The steering link of a small radio-controlled car snaps onto this part, which hangs from the servo's plastic arm. Take the arm's lower face as datum.

The arm offers a tapped M2 x 0.4 hole, 4.5 mm deep and open at the top, in a boss 5 mm across. The link needs a 4 mm ball with its centre 4.2 mm below the datum, and room above the ball to tilt. The part is screwed in from below, and only its lower end can be reached with a tool.

At stall the link pushes 16 N sideways, in either direction, thousands of times. Expect dust, some damp and crashes. Quantity: 100,000 a year.

Sideways push is the main load. At the datum it bends the stud with 16 N x 4.2 mm = 67 N mm, which on the thread's 1.5 mm core is about 200 MPa. Cold-worked C10C should carry that once; its life under repeated stalls is to be tested. A crash can push harder than a stall: twice the push makes about 400 MPa, at which this steel may stay bent, so crashes are to be tested too. Heading and thread rolling suit the volume; ball and neck are then turned, and nickel keeps off rust and gives the link a smooth surface.

A collar 3.1 mm across and 0.5 mm thick bears on the arm and sets the ball's height. The thread is 3.9 mm long, so it stays inside the boss. The neck is 2.5 mm thick, which leaves the link room to tilt and sees only about 35 MPa. Its ends are blended with 0.5 mm radii.

The ball ends in a 2.2 mm flat with a socket for a 1.5 mm hexagon key. The socket is 1.5 mm deep and stops short of the neck, which stays solid.

The model, in build123d:

```python
"""Ball stud. Origin: the face of the collar that bears on the arm. The ball takes a 4 mm steering link."""

from build123d import *

LEAD_IN = 0.3
BALL_D, BALL_DROP, NECK_D, STUD_COLLAR_D, STUD_COLLAR_H, NECK_R = 4, 4.2, 2.5, 3.1, 0.5, 0.5
STUD_THREAD_D = 2
STUD_THREAD_L = 3.9
STUD_KEY = 1.5
STUD_KEY_DEPTH = 1.5
BALL_FLAT_D = 2.2


def level(z):
    return Plane.XY.offset(z)


BALL_END = -BALL_DROP - (BALL_D**2 - BALL_FLAT_D**2) ** 0.5 / 2

neck_start = -STUD_COLLAR_H - (STUD_COLLAR_D - NECK_D) / 2
neck_end = -BALL_DROP + (BALL_D**2 - NECK_D**2) ** 0.5 / 2
with BuildPart() as stud:
    with BuildSketch(Plane.XZ) as profile:
        with BuildLine():
            Polyline((BALL_FLAT_D / 2, BALL_END), (0, BALL_END), (0, STUD_THREAD_L), (STUD_THREAD_D / 2 - LEAD_IN, STUD_THREAD_L),
                     (STUD_THREAD_D / 2, STUD_THREAD_L - LEAD_IN), (STUD_THREAD_D / 2, 0), (STUD_COLLAR_D / 2, 0),
                     (STUD_COLLAR_D / 2, -STUD_COLLAR_H), (NECK_D / 2, neck_start), (NECK_D / 2, neck_end))
            ThreePointArc((NECK_D / 2, neck_end), (BALL_D / 2, -BALL_DROP), (BALL_FLAT_D / 2, BALL_END))
        make_face()
        fillet([v for v in profile.vertices() if abs(v.X - NECK_D / 2) < 0.01], NECK_R)
    revolve(axis=Axis.Z)
    # Socket for a 1.5 hexagon key
    with BuildSketch(level(BALL_END)):
        RegularPolygon(STUD_KEY / 2, 6, major_radius=False)
    extrude(amount=STUD_KEY_DEPTH, mode=Mode.SUBTRACT)

result = stud.part
```
